Each of a survey drone's six rotors stands at the end of an arm that runs out from a central hub. Radii are from the hub's axis.

- Hub: two plates 10 mm apart, edge at radius 91. One M3 bolt passes down through the arm at 34. Sleeves beside the arm at radius 85 leave 10.2 mm between them. The hub's 42 mm centre bore stays open.
- Motor: axis at 355, base 33.6 mm across on top of the arm. Two M3 screws come from below, 9.5 mm either side of the axis along the arm.
- Inside the arm: two drilled acetal blocks, 7.8 mm square and 25 mm long, pushed in from the ends. One lies from radius 31 to 56 round the hub's bolt, the other from 342.5 to 367.5 round the motor's screws.
- Three 2 mm motor leads go from under the arm, near the motor, to the hub. They leave sideways between the plates near radius 70 and need protection on the way.
- Leg collars slide on from the tip and grip at 111.5 and 157.
- Loads: 12 N up at the motor; 44 N up from a foot at radius 275.
- Outdoors; 720 a year.

The foot is the worse load: 44 N x (275 - 91) mm = 8.1 N m at the hub's edge. The plates fix the height at 10 mm. A square tube sits flat between them, cannot turn in its collars and carries the leads inside.

With 1 mm walls the section modulus is about 97 mm³, so the stress is about 83 MPa. 6063-T6 yields near 170 MPa and is a common extrusion alloy that anodises well. Stock tube is sawn to run from radius 27, clear of the bore, to 372, under the motor's whole base.

The rest is drilling and milling: three 3.2 mm holes right through, and two 18 x 7 mm slots. One slot opens the underside at 322, where the load is small. The other opens one side wall at 70, near the neutral axis, so it costs little strength. Both are long enough for the leads to bend through, and can be lined with grommets. Between the hub and the outer slot the outside stays plain for the collars. The ends stay open for the acetal blocks, which must be in before any screw is tightened: across the hollow tube, an M3 screw would bend the 1 mm walls in and work loose.

The part in FreeCAD (millimetres):

```python
"""Arm."""

import FreeCAD as App
import Part
from FreeCAD import Vector

ARM, ARM_WALL, ARM_CORNER = 10, 1, 0.5
ARM_ROOT = 27
ARM_TIP = 372
ROTOR_R = 355
LEAD_SLOT, LEAD_IN_R, LEAD_OUT_R, LEAD_SLOT_L = 7, 322, 70, 18  # ways for the phase leads
M3_HOLE = 3.2
ROOT_BOLT_R = 34
BASE_HOLES = (19, 25)  # the 28-size outrunner's standard face: M3 in crossed pairs


def lead_slot(x):
    r = LEAD_SLOT / 2
    x1 = x - LEAD_SLOT_L / 2 + r
    x2 = x + LEAD_SLOT_L / 2 - r
    wire = Part.Wire([
        Part.LineSegment(Vector(x1, -r, 0), Vector(x2, -r, 0)).toShape(),
        Part.Arc(Vector(x2, -r, 0), Vector(x2 + r, 0, 0), Vector(x2, r, 0)).toShape(),
        Part.LineSegment(Vector(x2, r, 0), Vector(x1, r, 0)).toShape(),
        Part.Arc(Vector(x1, r, 0), Vector(x1 - r, 0, 0), Vector(x1, -r, 0)).toShape(),
    ])
    return Part.Face(wire).extrude(Vector(0, 0, -ARM))


length = ARM_TIP - ARM_ROOT
arm = Part.makeBox(length, ARM, ARM, Vector(ARM_ROOT, -ARM / 2, -ARM / 2))
arm = arm.makeFillet(ARM_CORNER, [e for e in arm.Edges if abs(e.Length - length) < 1e-6])

bore = ARM - 2 * ARM_WALL
arm = arm.cut(Part.makeBox(length, bore, bore, Vector(ARM_ROOT, -bore / 2, -bore / 2)))

for x in (ROOT_BOLT_R, ROTOR_R - BASE_HOLES[0] / 2, ROTOR_R + BASE_HOLES[0] / 2):
    arm = arm.cut(Part.makeCylinder(M3_HOLE / 2, 2 * ARM, Vector(x, 0, -ARM)))

# inner slot through the -z wall, outer slot through the +y wall
arm = arm.cut(lead_slot(LEAD_IN_R))
arm = arm.cut(lead_slot(LEAD_OUT_R).rotated(Vector(0, 0, 0), Vector(1, 0, 0), 90))

result = arm
Part.show(result)
```
